Under the nose plate of a cargo drone hang a camera and an obstacle radar, both looking forward, and one bracket carries them. Measure from the plate's underside, midway between two M4 nuts fixed in it at x = ±12. The camera, 120 g, has its back 29 mm ahead and its centre 46 mm down. The radar, 130 g, is tilted 8 degrees upward, with its back's centre 37 mm ahead and 147 mm down. Each has two M4 threads in its back, at x = ±12. The nose's floor, 83 mm down, is open only from 16 mm ahead of the nuts forward, 108 mm wide. The plate is 3 mm sheet on a beam 70 mm high, whose front face is 51 mm behind the nuts. With the drone loaded, the rotors turn at 28 to 37 Hz; they have two blades. 300 a year, for outdoor use.

The loads are small; what matters is that the radar doesn't shake. One strip of 5052-H32 with two bends gives all three faces: a flange under the plate, an upright for the camera and a lower part tilted by 8 degrees. It is laser cut with its holes, and anodised once its brace is welded on.

The strip is 44 mm wide and 5 mm thick. As a cantilever of 147 mm on a flange that reaches 24 mm from its screws, it has a stiffness of 3 × 70,000 × 458/(147² × (147 + 3 × 24)) = 20 N/mm. With about 0.16 kg moving at its end, that gives some 57 Hz. A 3 mm strip would come to about 26 Hz, close to the rotors' speed.

Under load the blades pass at 56 to 74 Hz, which takes in 57, so the strip alone can resonate in loaded flight and shake the radar. These sums take the nose plate as rigid, but it bends between beam and nuts. Over its full width of 272 mm that alone gives 147² × 51/(70,000 × 612) = 0.026 mm/N at the radar. An 8 mm strip adds 0.012 and, with about 0.19 kg moving, would still come to only some 59 Hz, unless the nose's covers stiffen the plate.

So the strip has a brace: 3 mm sheet of the same alloy, 40 mm wide, welded to the upright's back just below the camera's screws, in a jig that keeps the radar's tilt. It runs straight back and ends in a flange on the beam's face. There two M4 x 16 screws hold it in rivet nuts, on whose 1 mm heads it rests. The flange's holes are 5.5 mm wide, to allow for the places of weld and nuts. An L-key turns these screws from the side while the nose's floor is still off. The camera's screws are tightened earlier, with a straight key through the flange's holes. Two 9 mm holes in the brace let the screws under the plate pass with their key. The screws between plate and beam are tightened last, so that the brace doesn't strain the strip. The beam's designer is asked for the two rivet nuts, at x = ±12 and 46 mm down. The nose's designer is asked for a slot in the back wall, 44 mm wide and open at the top, that ends 60 mm down. Held by the brace, 56 mm down, and taken as free to turn at the plate, the 5 mm strip has 3 × 70,000 × 458/(91² × 147) = 79 N/mm at the radar. With 0.16 kg that gives some 112 Hz, 1.5 times the blades' highest. A vibration test on the drone still has to show whether the radar and the picture stay steady.

The upright's back is 24 mm ahead of the nuts, so it passes the floor's opening with 8 mm to spare.

CAD program (FreeCAD, mm):

```python
"""Sensor bracket, with its brace welded on. Forward is -Y and up is +Z; the point midway between the nuts, on the plate's underside, is at (0, -356, 580)."""

import math
import FreeCAD as App
import Part
from FreeCAD import Vector


def sin(degrees):
    return math.sin(math.radians(degrees))


def cos(degrees):
    return math.cos(math.radians(degrees))


BOTH = (-1, 1)
CLEAR = {3: 3.4, 4: 4.5, 5: 5.5, 6: 6.6, 8: 9, 12: 13}  # ISO 273 clearance holes
ARM_Z = 545
BEAM_H = 70
FRAME_TOP = ARM_Z + BEAM_H / 2
MAST_Y, MAST_W, MAST_T, MAST_KNEE, MAST_TILT, MAST_SCREW = -380, 44, 5, 488, 8, (12, -356)
CAMERA_Z = 534
RADAR_DROP = 56
SENSOR_SCREW = 12
BRACE_T, BRACE_W, BRACE_END = 3, 40, -306  # it ends on the heads of the rivet nuts, 1 mm ahead of the beam
BRACE_FOOT, BRACE_TOP = CAMERA_Z - 12, CAMERA_Z + 7
DOWN = Vector(0, 0, -1)


def rounded_path(corners):
    """For each corner: where its rounding starts, its middle (None if sharp), and where it ends."""
    path = []
    for (before, _), (here, r), (after, _) in zip(corners[-1:] + corners[:-1], corners, corners[1:] + corners[:1]):
        a, b = (before - here).normalize(), (after - here).normalize()
        half = math.acos(max(-1, min(1, a.dot(b)))) / 2
        reach = r / math.tan(half)
        middle = here + (a + b).normalize() * (r / math.sin(half) - r) if r else None
        path.append((here + a * reach, middle, here + b * reach))
    return path


def outline(corners):
    path, edges = rounded_path(corners), []
    for (start, middle, end), following in zip(path, path[1:] + path[:1]):
        if middle is not None:
            edges.append(Part.Arc(start, middle, end).toShape())
        edges.append(Part.makeLine(end, following[0]))
    return Part.Face(Part.Wire(edges))


def strip(line, thickness, width):
    """Bent sheet, lying left of a line in Y and Z whose corners give the inner radii."""
    points, near, far = [Vector(-width / 2, c[0], c[1]) for c in line], [], []
    for k, here in enumerate(points):
        a = (here - points[k - 1] if k else points[1] - here).normalize()
        b = (points[k + 1] - here).normalize() if k < len(points) - 1 else a
        to = here + Vector(1, 0, 0).cross(a + b) * (thickness / (1 + a.dot(b)))
        r, left = line[k][2] if len(line[k]) > 2 else 0, a.cross(b).x > 0
        near.append((here, r and r + thickness * left))
        far.append((to, r and r + thickness * (not left)))
    return outline(near + far[::-1]).extrude(Vector(width, 0, 0))


def bore(at, along, d, depth):
    return Part.makeCylinder(d / 2, depth, at, along)


def through(places, top, d, depth):
    return [bore(Vector(x, y, top), DOWN, d, depth) for x, y in places]


def either_side(x):
    return [(s * x, 0) for s in BOTH]


MAST_SCREWS = [(s * MAST_SCREW[0], MAST_SCREW[1]) for s in BOTH]
MAST_DROP = RADAR_DROP + SENSOR_SCREW + 10
MAST_LINE = [(MAST_Y - MAST_DROP * sin(MAST_TILT), MAST_KNEE - MAST_DROP * cos(MAST_TILT)), (MAST_Y, MAST_KNEE, 1.5 * MAST_T), (MAST_Y, FRAME_TOP - MAST_T, 1.5 * MAST_T), (MAST_SCREW[1] + 9, FRAME_TOP - MAST_T)]
CAMERA_FRAME = App.Placement(Vector(0, MAST_Y - MAST_T, CAMERA_Z), App.Rotation(Vector(1, 0, 0), 90))
RADAR_FRAME = (App.Placement(Vector(0, MAST_Y, MAST_KNEE), App.Rotation(Vector(1, 0, 0), 90 - MAST_TILT))
               * App.Placement(Vector(0, -RADAR_DROP, MAST_T), App.Rotation()))
SENSOR_SCREWS = either_side(SENSOR_SCREW)
BRACE_LINE = [(MAST_Y, BRACE_FOOT), (BRACE_END, BRACE_FOOT, 1.5 * BRACE_T), (BRACE_END, BRACE_TOP)]
BRACE_BORES = [  # wide holes for the M4 screws in the beam, and a way for the screws under the plate
    *[bore(Vector(x, BRACE_END, CAMERA_Z), Vector(0, -1, 0), CLEAR[5], BRACE_T) for x, _ in SENSOR_SCREWS],
    *through(MAST_SCREWS, BRACE_FOOT + BRACE_T, CLEAR[8], BRACE_T)]

mast = strip(MAST_LINE, MAST_T, MAST_W)
brace = strip(BRACE_LINE, BRACE_T, BRACE_W)  # welded to the upright's back
bracket = mast.fuse(brace).removeSplitter()

bores = BRACE_BORES + through(MAST_SCREWS, FRAME_TOP, CLEAR[4], MAST_T)
for seat in (CAMERA_FRAME, RADAR_FRAME):
    along = seat.Rotation.multVec(DOWN)
    bores += [bore(seat.multVec(Vector(x, y, 0)), along, CLEAR[4], MAST_T) for x, y in SENSOR_SCREWS]

result = bracket.cut(bores).removeSplitter()
Part.show(result)
```
